Design the screw-on nose of a pipette controller. It holds the rubber adapter that grips the pipette, and a disc filter above it. Datum: the face on the head where the nose stops; depths run down the axis.

- Head: male thread 32 x 2 mm, depth 0 to 4. The housing round it has a 36.1 mm bore and ends at depth 4.3.
- Filter: disc of 29 mm; the underside of its rim must be held at depth 6.9, so that its hub enters a seal above.
- Adapter: 17 mm across, 50.9 mm long, to be squeezed 0.3 mm between the nose and the filter's shoulder at depth 7.5. A 19 mm bead, 40 mm above its foot, should keep it in when the nose is off, yet a fingertip must free it.
- Pipettes up to 8 mm enter from below; pulling one out takes 14 N.
- Turned by gloved fingers: up to 450 N mm to tighten, 300 N mm to undo.
- Steam at 121 °C, 20 minutes. 30,000 a year.

Steam at 121 °C rules out ABS, so this is polypropylene, injection moulded on an unscrewing core.

The inside follows the stack. A ledge at depth 6.9 carries the outer 0.9 mm of the filter's rim and drives it home as the thread closes. The floor is at depth 58.1, which leaves 50.6 mm for the 50.9 mm adapter. Its 12.5 mm opening passes the pipette and leaves a ring that holds the adapter against a 14 N pull.

The bore widens from 18.0 mm at the floor to 18.8 mm just above the bead, then opens out. The bead is 0.2 mm tight there, and a lift of about 1.5 mm frees it.

Outside, the collar is 35.6 mm at most, 0.25 mm clear of the housing. The skin then flares to 37.8 mm just below the housing's edge and runs down to a 21.8 mm tip. Twelve dimples round the flare give wet gloves something to turn. The tube's wall is 1.9 mm.

The model, in build123d:

```python
"""Nosepiece. z runs up the axis; the face where the nose stops, from which depths count, is at z = -7."""

from build123d import *

NOSE_END, NOSE_TIP_R, NOSE_WALL, NOSE_MOUTH = -67, 10.9, 1.9, 12.5
FLARE = [(18.9, -11.4), (17.8, -13.5), (15.8, -16), (13.2, -19), (11.8, -21.8), (11.3, -25.5)]
DIMPLES, DIMPLE_AT, DIMPLE_SIZE = 12, (15.5, -18.3), (2, 5.4)
THREAD_D = 32
THREAD_TOP = -7
THREAD_END = -11
COLLAR_D = 35.6
FILTER_D, FILTER_RIM = 29, (-11.2, -13.9)  # the housing of a standard 25 mm disc filter
BEAD_SEAT_TOP = -24.4


def dimple():
    r, long = DIMPLE_SIZE
    arc = Edge.make_ellipse(long, r, Plane.ZX, 0, 180)
    return Solid.revolve(Face(Wire([arc, Edge.make_line(arc @ 1, arc @ 0)])), 360, Axis.Z)


inner, floor = NOSE_TIP_R - NOSE_WALL, NOSE_END + NOSE_WALL
with BuildPart() as nose:
    with BuildSketch(Plane.XZ) as profile:
        with BuildLine():
            Spline(FLARE)
            rim, ledge, seat = FILTER_D / 2, FILTER_RIM[1], FLARE[-1][0] - NOSE_WALL  # the ledge drives the filter into its gasket
            bore = Spline((seat + 0.3, BEAD_SEAT_TOP + 0.6), (10.2, -21), (11.7, -17.8), (rim - 0.9, ledge))
            Polyline(FLARE[-1], (NOSE_TIP_R, NOSE_END), (NOSE_MOUTH / 2 + 0.6, NOSE_END), (NOSE_MOUTH / 2, floor), (inner, floor),
                     (seat, BEAD_SEAT_TOP), bore @ 0)
            Polyline(bore @ 1, (rim + 0.3, ledge), (rim + 0.4, ledge + 1), (THREAD_D / 2, THREAD_END - 0.5), (THREAD_D / 2, THREAD_TOP),
                     (COLLAR_D / 2 - 0.1, THREAD_TOP), (COLLAR_D / 2, FLARE[0][1]), FLARE[0])
        make_face()
        fillet(profile.vertices().group_by(Axis.Y)[0].sort_by(Axis.X)[-1], 1)
    revolve(axis=Axis.Z)
    with PolarLocations(DIMPLE_AT[0], DIMPLES):
        add(Pos(0, 0, DIMPLE_AT[1]) * Rot(0, 39, 0) * dimple(), mode=Mode.SUBTRACT)

result = nose.part
```
